A 21 kg shaft seal is lowered over its shaft by two of these, 400 a year in all. Each must carry 440 N, straight up, from a shackle with a 12 mm pin. It stands on the seal's flat round cover, 172 mm in diameter, which offers two M6 threads side by side, 13 mm apart, on a line 77 mm from the axis. A collar of 63.5 mm radius turns inside them and rises 38 mm above the cover. The shackle must close round the lug without fouling the cover, and fitters should see at once where to hook on. It stays on the seal in plant air.

For a bracket this simple, S235 sheet is laser cut and bent once, and its two screw holes are then drilled from below. Yellow powder coating protects it and shows the lifting points.

The foot starts 71 mm from the axis, 7.5 mm clear of the collar. The upright's inner face is at 86.7 mm, which leaves 23 mm beside the collar for the shackle's inner leg. The eye is 15 mm for the 12 mm pin, with 4.5 mm of metal round it, and the lug is 34 mm high.

The weakest section is the foot across its two 6.6 mm holes, where 10.8 mm of the 24 mm width is left. The load acts 12.1 mm further out, so the bending moment is 5.3 N m. In 4.76 mm sheet that gives 130 MPa, against a yield of 235 MPa. The inner bend radius is one thickness, which mild steel takes without cracking. The bend starts only 1.7 mm from the edges of the screw holes and would pull them out of round if they were cut in the flat sheet, so they are drilled after it.

The part in build123d (millimetres):

```python
"""Lifting lug. Its origin is the middle of the foot's inner edge."""

from build123d import *

CLEAR = {4: 4.5, 6: 6.6, 8: 9}
LUG_T = 4.76
LUG_W = 24
LUG_H = 34
LUG_EYE = 15
LUG_IN, LUG_OUT, LUG_SCREW_R, LUG_SCREW_GAP = 71, 91.5, 77, 13  # from the axis

reach = LUG_OUT - LUG_IN
with BuildPart() as lug:
    with BuildSketch(Plane.XZ) as side:
        Polygon((0, 0), (reach, 0), (reach, LUG_H), (reach - LUG_T, LUG_H), (reach - LUG_T, LUG_T), (0, LUG_T), align=None)
        fillet(side.vertices().sort_by_distance((reach - LUG_T, LUG_T))[0], LUG_T)
        fillet(side.vertices().sort_by_distance((reach, 0))[0], 2 * LUG_T)
    extrude(amount=LUG_W / 2, both=True)
    with BuildSketch(Plane.YZ):
        SlotCenterPoint((0, 0), (0, LUG_H - LUG_W / 2), LUG_W)
        with Locations((0, LUG_H - LUG_W / 2)):
            Circle(LUG_EYE / 2, mode=Mode.SUBTRACT)
    extrude(amount=reach, mode=Mode.INTERSECT)
    with Locations((LUG_SCREW_R - LUG_IN, 0)), GridLocations(0, LUG_SCREW_GAP, 1, 2):
        Hole(CLEAR[6] / 2)

result = lug.part
```
